Users push a 75 mm bore hose onto the back of our fume cabinet and tighten a worm-drive clip round it. Design the spigot that takes the hose.

It sits in a 2 mm steel plate with a 74.7 mm hole, square to the plate. The plate's inner face should stay flat. Measured from its outer face, the hose should be gripped over at least 40 mm, and nothing may stand out beyond 54 mm, where the cabinet's outlet hood ends. The hose must go on by hand and not creep off under its clip.

At least 350 m³/h of smoky air flows through, so keep the bore as wide as the hose allows. Suction reaches 10 kPa, and the joint to the plate must be airtight. Somebody will tug at the hose: allow 100 N in any direction at the mouth. Quantity: 600 a year.

Hose and bore pull in opposite directions: the outside is fixed by the 75 mm hose, so a wide bore means a thin wall.

The spigot is turned from S235 tube of 76.1 x 2.6 mm. Its nominal outside and bore are within 0.1 mm of the 76 mm bead and the 71 mm bore, so hardly any metal is cut there. Behind the bead the outside is 74.5 mm, an easy fit in the hose. At 350 m³/h the air runs at 0.0972 / 0.00396 = 25 m/s.

The mouth starts at 73.5 mm and widens to the bead over 4 mm, so the hose finds its way on by hand. The bead stretches it by 1 mm. Behind it, 33 mm of plain tube remain for the clip.

The whole piece is 44 mm long: 2 mm in the plate, flush with its inner face, and 42 mm outside. It is welded in airtight. A 100 N pull across the mouth gives 100 x 42 / 7,100 = 0.6 MPa in the 1.75 mm wall.

CAD program (FreeCAD, mm):

```python
"""Inlet spigot. z = 0 is the plate's inner face, its outer face is at z = 2, and the mouth is at the top."""

import FreeCAD as App
import Part
from FreeCAD import Vector

WALL = 2  # thickness of the plate
SPIGOT_D, SPIGOT_BEAD, SPIGOT_BORE, SPIGOT_L = 74.5, 76, 71, 42  # takes a 75 hose and its worm clip
SPIGOT_NOSE = [(SPIGOT_D - 1, 0), (SPIGOT_BEAD, 4), (SPIGOT_BEAD, 7), (SPIGOT_D, 9)]  # diameter, and distance from the mouth


def turned(*profile):
    """A piece revolved about z from its (radius, height) corners."""
    points = [Vector(r, 0, z) for r, z in profile]
    face = Part.Face(Part.makePolygon(points + points[:1]))
    return face.revolve(Vector(0, 0, 0), Vector(0, 0, 1), 360)


bore, end = SPIGOT_BORE / 2, SPIGOT_L + WALL

result = turned((bore, end), *((d / 2, end - back) for d, back in SPIGOT_NOSE), (SPIGOT_D / 2, 0), (bore, 0))
Part.show(result)
```
